- Closes the charging socket on a pool robot's deck whenever it isn't charging; splashed, and now and then swamped.
- Datum: the face on which the socket's flange sits, and the socket's axis; mm.
- Socket: round flange, 18 across and 2 high. Mouth 6.3 across and 10 deep, with a centre pin 2.45 across that ends 1 above the datum.
- A push button with an 18 mm bezel sits 34 to one side and must stay free.
- An opened cover passes over the socket, 4.5 above the datum.
- Pulled off and pressed on with wet fingers, daily in season.
- Sun, chlorine, salt.
- One per robot: 20,000 a year.

Sealing in the mouth keeps water off the contacts, so the cap is first of all a plug. It is 6.5 mm across in a 6.3 mm mouth and reaches 5 mm into it. A narrower tip leads it in. The plug is hollow, with a 3.2 mm bore that clears the centre pin and lets the wall give.

Silicone suits this: it stays soft in the sun and takes daily pulling. It is pressed in a mould that parts through the tab, so no flash crosses the plug.

A skirt fits round the flange with 0.1 mm to spare and keeps dirt off its edge. The whole cap stands 4 mm above the datum, under the passing cover. A tab 8 mm wide sticks out 7 mm beyond the skirt for wet fingers, on the side away from the button. There is no tether, so the cap can be mislaid.

The model, in build123d:

```python
"""Charge cap. A soft cap that plugs the socket's mouth, with a tab to pull."""

from build123d import *

DRAFT = 1
JACK_FLANGE = (18, 2)


def drafted(sketch, z0, z1, draft=DRAFT):
    """The sketch at the height z0, drawn up or down to z1 with draft."""
    faces = [Pos(0, 0, z0) * (face if face.normal_at().Z * (z1 - z0) > 0 else -face) for face in sketch.faces()]
    return Part([Solid.extrude_taper(face, (0, 0, z1 - z0), draft) if draft else Solid.extrude(face, (0, 0, z1 - z0)) for face in faces])


def block(xs, ys, r, z0, z1, draft=DRAFT):
    """A drafted block between those x and y, with corners of radius r."""
    with BuildSketch() as outline:
        with Locations((sum(xs) / 2, sum(ys) / 2)):
            RectangleRounded(abs(xs[1] - xs[0]), abs(ys[1] - ys[0]), r) if r else Rectangle(abs(xs[1] - xs[0]), abs(ys[1] - ys[0]))
    return drafted(outline.sketch, z0, z1, draft)


def span(half, middle=0):
    return middle - half, middle + half


r = JACK_FLANGE[0] / 2 + 0.1
with BuildPart() as cap:
    with BuildSketch(Plane.XZ):
        Polygon((0, 4), (0, 2), (1.6, 2), (1.6, -3), (2.7, -3), (3.25, -2), (3.25, 2), (r, 2), (r, 0), (r + 2, 0), (r + 2, 3), (r + 1, 4), align=None)
    revolve()
    add(block((-r - 9, -r - 0.5), span(4), 3, 1, 3, 0))

result = cap.part
```
